- Holds a 200 W servo motor inside a robot's elbow housing and lets its belt be tensioned from outside.
- Datum: the motor's shaft axis and mounting face.
- Motor: 1.3 kg, 60 mm square, 50 mm spigot, four M4 threads on a 70 mm circle.
- A 21 mm radius pulley sits ahead of the face. Its 9 mm belt runs 13 mm ahead of the face, give or take 0.8 mm between the pulley's flanges. The belt pulls sideways there, 30 N at rated torque and 90 N at peak, pretension aside.
- The housing's wall is flat, parallel to the shaft and nearly to the belt's pull, 42 mm from the axis.
- Two slots in that wall, for M4 screws put in from outside, lie 19 mm ahead of the motor face. One is level with the axis, the other 22 mm to the side away from the belt. They allow 2 mm of travel each way.
- 800 a year.

The motor face and the wall stand square to each other, so one bend joins them. I laser cut 4 mm S235, bend it 90° at 4 mm radius and zinc plate it. The belt's pull runs nearly along both legs, where plate is stiff, so it needs no gusset.

The motor leg has a 50.4 mm opening for the spigot and four 4.5 mm holes. It is 62 mm wide, just over the motor. The other leg points forward over the pulley, and its outer face lies 42 mm from the axis, against the wall.

The belt passes in front of one of the motor's four screws. On this plate an ordinary M4 cap head, 4 mm high, ends 8 mm ahead of the motor face, but the belt's edge can come to 7.7 mm and would rub on it. I therefore fasten the motor with four low-head screws (DIN 7984), whose 2.8 mm heads leave 0.9 mm.

No spanner reaches inside once the housing is closed. The two M4 holes in that leg are therefore tapped, and screws from outside clamp the bracket. With the screws loose, it slides along the slots to tension the belt. At peak, 90 N at 42 mm tips the leg with 3.8 N m, or about 170 N on screws 22 mm apart.

CAD program (build123d, mm):

```python
"""Roll bracket."""

import math
from collections import namedtuple
from dataclasses import dataclass
from build123d import *

ROLL_UP = 188  # elbow's axis to the driven pulley's axis
PITCH = {3: 0.5, 4: 0.7, 5: 0.8, 6: 1, 8: 1.25, 10: 1.5, 12: 1, 16: 2, 32: 1.5, 36: 1.5}  # coarse; only M12, M32 and M36 are fine
CLEARANCE = {3: 3.4, 4: 4.5, 5: 5.5, 6: 6.6, 8: 9, 10: 11, 16: 18}
BEND_K = 0.43  # neutral layer on the brake
ROLL_MOTOR_X = -118
ROLL_MOTOR_Z = 12
ROLL_BRACKET_Z = 54
ROLL_BRACKET_T = 4
ROLL_BRACKET_SCREWS = [(-137, 92), (-137, 114)]
Servo = namedtuple("Servo", "watts torque square pcd screw spigot shaft shaft_l key stator brake cap cap_d socket grams")
ROLL_SERVO = Servo(200, 0.64, 60, 70, 4, 50, 11, 25, 0, 54, 26, 20, 44, 67, 1300)
BELT_PITCH = 3
Belt = namedtuple("Belt", "driven driver teeth")
ROLL_BELT = Belt(56, 44, 100)
WAYS = {"+X": Vector(1, 0, 0), "-X": Vector(-1, 0, 0), "+Y": Vector(0, 1, 0), "-Y": Vector(0, -1, 0), "+Z": Vector(0, 0, 1), "-Z": Vector(0, 0, -1)}
ORIGIN = (0, 0, 0)


def plane(at, up):
    return Plane(origin=at, x_dir=WAYS["+Y" if up[1] == "X" else "+X"], z_dir=WAYS[up])


def seat(at, up, turn=0):
    return plane(at, up).location * Rot(0, 0, turn)


def polar(r, angle):
    return r * math.cos(math.radians(angle)), r * math.sin(math.radians(angle))


def ring(at, up, d, count, start=0):
    """A bolt circle."""
    return [plane(at, up).from_local_coords(polar(d / 2, start + 360 * k / count)) for k in range(count)]


def pitch_radius(teeth):
    return teeth * BELT_PITCH / (2 * math.pi)


def centres(belt):
    """The distance between the pulleys at which a belt is taut."""
    big, small, length = pitch_radius(belt.driven), pitch_radius(belt.driver), belt.teeth * BELT_PITCH
    free = length - math.pi * (big + small)
    return (free + math.sqrt(free**2 - 8 * (big - small) ** 2)) / 4


ROLL_BELT_LEAN = math.degrees(math.asin(ROLL_MOTOR_Z / centres(ROLL_BELT)))
ROLL_MOTOR_Y = ROLL_UP - polar(centres(ROLL_BELT), ROLL_BELT_LEAN)[0]


def contour(circles, inset=0):
    """An outline of arcs (x, y, r), anticlockwise, joined by their tangents; a negative radius is a hollow."""
    arcs = [(Vector(x, y), r - inset) for x, y, r in circles]
    if len(arcs) == 1:
        with BuildSketch() as disc:
            with Locations(arcs[0][0]):
                Circle(arcs[0][1])
        return disc.sketch
    tangents = []
    for (a, ra), (b, rb) in zip(arcs, arcs[1:] + arcs[:1]):
        heading = math.atan2((b - a).Y, (b - a).X) + math.asin((ra - rb) / (b - a).length)
        outward = Vector(math.sin(heading), -math.cos(heading))
        tangents.append((a + outward * ra, b + outward * rb))
    with BuildSketch() as outline:
        with BuildLine():
            for (start, end), (following, _) in zip(tangents, tangents[1:] + tangents[:1]):
                Line(start, end)
                TangentArc(end, following, tangent=end - start)
        make_face()
    return outline.sketch


def oblong(size, r, at=(0, 0)):
    """The corner arcs of a rounded rectangle."""
    return [(at[0] + i * (size[0] / 2 - r), at[1] + j * (size[1] / 2 - r), r) for i, j in ((-1, -1), (1, -1), (1, 1), (-1, 1))]


def slab(circles, levels, on=Plane.XY):
    """An outline lofted through levels (height, inset): draft and chamfers of a cast body."""
    with BuildPart() as body:
        for height, inset in levels:
            with BuildSketch(on.offset(height)):
                add(contour(circles, inset))
        loft(ruled=True)
    return body.part


def broken(profile):
    """The corners (r, z) of a half section that is given as (diameter, z) or (diameter, z, chamfer)."""
    points, corners = [Vector(p[0] / 2, p[1]) for p in profile], []
    for k, (given, point) in enumerate(zip(profile, points)):
        ends = [point + (other - point).normalized() * given[2] for other in (points[k - 1], points[(k + 1) % len(points)])] if len(given) > 2 else [point]
        corners += [(end.X, end.Y) for end in ends]
    return corners


def turned(profile, at=ORIGIN, up="+Z"):
    """A half section revolved about an axis."""
    on = plane(at, up)
    with BuildPart() as body:
        with BuildSketch(Plane(on.origin, on.x_dir, -on.y_dir)):
            with BuildLine():
                Polyline(*broken(profile), close=True)
            make_face()
        revolve(axis=Axis(on.origin, on.z_dir))
    return body.part


def block(size, r, z0, z1, at=ORIGIN, up="+Z", draft=0):
    """A rounded block of that size at z1 that widens toward z0 by its draft."""
    return slab(oblong(size, r), [(z0, -abs(z1 - z0) * math.tan(math.radians(draft))), (z1, 0)], plane(at, up))


def folded(flat, thickness, radius, bends):
    """A flat blank bent across X at each (x, angle); a positive angle folds up."""
    place, start = Location(), -1000
    with BuildPart() as sheet:
        for x, angle in [*bends, (1000, 0)]:
            allowance = math.radians(abs(angle)) * (radius + BEND_K * thickness)
            end = x - allowance / 2
            with BuildSketch(mode=Mode.PRIVATE) as leg:
                add(flat)
                with Locations(((start + end) / 2, 0)):
                    Rectangle(end - start, 2000, mode=Mode.INTERSECT)
            flange = extrude(leg.sketch, thickness, dir=(0, 0, 1), mode=Mode.PRIVATE)
            add(place * flange)
            if angle:
                pivot = Vector(end, 0, thickness + radius if angle > 0 else -radius)
                add(place * revolve(flange.faces().sort_by(Axis.X)[-1], Axis(pivot, (0, -angle, 0)), abs(angle), mode=Mode.PRIVATE))
                place, start = place * Pos(pivot) * Rot(0, -angle, 0) * Pos(-pivot) * Pos(-allowance, 0, 0), end + allowance
    return sheet.part


DRILL_POINT, JOBBER_POINT = 0.18, 0.3  # of the diameter: at 140 degrees, and at 118 on the drill press and before a reamer


@dataclass
class Cut:
    kind: str  # face, pocket, slot and track (as wide as their mill), slit (sawn), bore, spot (flat-bottomed), drill, ream, tap or edge (a chamfer)
    name: str
    up: str  # the side that the tool comes from
    spots: list  # on the face where it starts
    size: object  # diameter, thread, or (length, width)
    depth: float = 0
    over: float = 0  # stock that may stand above the spots
    cored: float = 0  # diameter that is open already
    island: float = 0  # diameter of a spigot that stays
    fit: bool = False  # H7, with a lead-in
    through: bool = False
    r: float = 0  # a pocket's corners
    tilt: Location = None  # of the drill jig, for holes that are slanted
    point: float = DRILL_POINT
    path: list = None  # the outline that a track or an edge follows
    mouth: bool = False  # the edge is that of an opening
    short: float = 1  # a reamer stops so far short of the drill's cone

    def seats(self):
        return [(self.tilt or Location()) * seat(spot, self.up) for spot in self.spots]


LEAD_IN = 0.6


def tap_drill(thread):
    return round(thread - PITCH[thread] + 0.001, 1)


def ream_drill(d):
    return round(d - 0.1, 1)


def cutter(cut):
    """What a feature takes away, at the origin."""
    d, low, top = cut.size, -cut.depth, cut.over
    if cut.kind in ("face", "pocket"):
        return block(cut.size, cut.r or 0.5, low, top)
    if cut.kind in ("slot", "slit"):
        with BuildPart() as slot:
            with BuildSketch(Plane.XY.offset(low)):
                SlotOverall(max(d), min(d), rotation=90 * (d[1] > d[0]))
            extrude(amount=top - low)
        return slot.part
    if cut.kind == "track":
        with BuildPart() as track:
            with BuildSketch(Plane.XY.offset(low)):
                add(contour(cut.path, -d / 2))
                add(contour(cut.path, d / 2), mode=Mode.SUBTRACT)
            extrude(amount=top - low)
        return track.part
    if cut.kind == "edge":
        side = -1 if cut.mouth else 1
        tip = side * (d + low)
        bevel, wall = slab(cut.path, [(low, tip), (top, side * (d + top))]), slab(cut.path, [(low, tip - side * d), (top, tip - side * d)])
        with BuildPart() as edge:
            add(bevel if cut.mouth else wall)
            add(wall if cut.mouth else bevel, mode=Mode.SUBTRACT)
        return edge.part
    if cut.kind == "tap" and not cut.through:
        core, end = tap_drill(d), low - 3 * PITCH[d]
        return turned([(0, top), (d, top), (d, low), (core, low), (core, end), (0, end - DRILL_POINT * core)])
    if cut.kind == "ream" and not cut.through:
        core, end = ream_drill(d), low - cut.short
        return turned([(0, top), (d, top), (d, low), (core, low), (core, end), (0, end - JOBBER_POINT * core)])
    if cut.island:
        return turned([(cut.island - 2 * LEAD_IN, top), (d, top), (d, low), (cut.island, low), (cut.island, -LEAD_IN)])
    mouth = [(d + 2 * LEAD_IN, 0), (d, -LEAD_IN)] if cut.fit else [(d, top)]
    return turned([(0, mouth[0][1]), *mouth, (d, low), (0, low - cut.point * d * (cut.kind == "drill" and not cut.through))])


def machine(cuts):
    """Cuts the features into the part being built."""
    if cuts:
        add([place * tool for cut in cuts for tool in cutter(cut).solids() for place in cut.seats()], mode=Mode.SUBTRACT)


def pierce(spots, d):
    """Round holes in the sketch being built."""
    with Locations(*spots):
        Circle(d / 2, mode=Mode.SUBTRACT)


ROLL_BRACKET_ALLOWANCE = math.pi / 2 * ROLL_BRACKET_T * (1 + BEND_K)
ROLL_BRACKET_BEND = (ROLL_BRACKET_Z - ROLL_MOTOR_Z - 2 * ROLL_BRACKET_T + ROLL_BRACKET_ALLOWANCE / 2, 90)


def roll_bracket_flat():
    end = ROLL_BRACKET_BEND[0] + ROLL_BRACKET_ALLOWANCE / 2 + 19
    with BuildSketch() as flat:
        add(contour([(-26, -26, 5), (end - 10, -21, 10), (end - 10, 21, 10), (-26, 26, 5)]))
        Circle(ROLL_SERVO.spigot / 2 + 0.2, mode=Mode.SUBTRACT)
        pierce(ring(ORIGIN, "+Z", ROLL_SERVO.pcd, 4, 45), CLEARANCE[4])  # for low-head screws, DIN 7984, which clear the belt
    return flat.sketch


def roll_bracket_cuts():
    return [Cut("tap", "bracket screws", "+X", [(ROLL_BRACKET_Z - ROLL_MOTOR_Z, y - ROLL_MOTOR_Y, ROLL_MOTOR_X - x) for x, y in ROLL_BRACKET_SCREWS], 4, ROLL_BRACKET_T, through=True)]


with BuildPart() as bracket:
    add(folded(roll_bracket_flat(), ROLL_BRACKET_T, ROLL_BRACKET_T, [ROLL_BRACKET_BEND]))
    machine(roll_bracket_cuts())

result = bracket.part
```
